The arm of a small robot is turned by a servo inside the torso, and this piece joins the servo's horn to the arm's bracket. Measured outward from the horn's face, the torso cover's flank lies at −1 mm, and the bracket must run at least 4 mm clear of it all the way round. The horn is 24 mm across, with a boss 13 mm in diameter and 1.5 mm high, and M2 threads 3.5 mm deep on a 19 mm circle. The head of its centre screw, 5.6 mm across, stands 1.8 mm proud. The bracket's web is 2 mm thick and 28 mm wide, with a 13.3 mm hole and four screw holes on the same circle. The servo stalls at 2.5 N m. The arm must run true to the axis. Each robot has two; the yearly need is 800.

This is a round distance piece that has to centre two others, so it is turned from 6061-T6 bar, with spigot and rim cut in one chucking; soft jaws then hold it by that rim while the seat is cut, to keep them concentric.

It is 4.5 mm thick. The bracket then runs 5.5 mm from the cover's flank; screwed straight to the horn it would have 1 mm. The diameter of 28 mm matches the bracket's width and backs its web.

On the horn side a recess of 13.15 mm, 2 mm deep, fits over the 13 mm boss and also swallows the centre screw's head. On the other side a 13 mm spigot fills the web's thickness. An 8 mm bore keeps the centre screw within reach of a driver.

Four M2 screws pass through bracket and hub into the horn. At 1,100 N each they hold 4 × 1,100 × 0.15 × 9.5 mm = 6.3 N m, well over stall.

The part in CadQuery (millimetres):

```python
"""Shoulder hub. Carries the shoulder bracket clear of the shell; it centres on the horn's boss and in the bracket's web."""

from math import cos, radians, sin
import cadquery as cq

M2_CLEAR = 2.4
HORN_CIRCLE = 19
BOSS_D = 13
FORK_T = 2
HUB_D, HUB_T = 28, 4.5
HUB_SEAT, HUB_SEAT_DEPTH, HUB_BORE, HUB_CHAMFER = BOSS_D + 0.15, 2, 8, 0.3


def on_horn(*angles):
    return [(HORN_CIRCLE / 2 * cos(radians(a)), HORN_CIRCLE / 2 * sin(radians(a))) for a in angles]


WEB_SCREWS = on_horn(45, 135, 225, 315)

seat, spigot, rim, bore, c = HUB_SEAT / 2, BOSS_D / 2, HUB_D / 2, HUB_BORE / 2, HUB_CHAMFER
hub = (
    cq.Workplane("XZ")
    .polyline([(seat + c, 0), (rim - c, 0), (rim, c), (rim, HUB_T - c), (rim - c, HUB_T), (spigot, HUB_T), (spigot, HUB_T + FORK_T - c),
               (spigot - c, HUB_T + FORK_T), (bore, HUB_T + FORK_T), (bore, HUB_SEAT_DEPTH), (seat, HUB_SEAT_DEPTH), (seat, c)])
    .close()
    .revolve(360, (0, 0), (0, 1))
)
hub = hub.cut(cq.Workplane("XY").pushPoints(WEB_SCREWS).circle(M2_CLEAR / 2).extrude(HUB_T))

result = hub
```
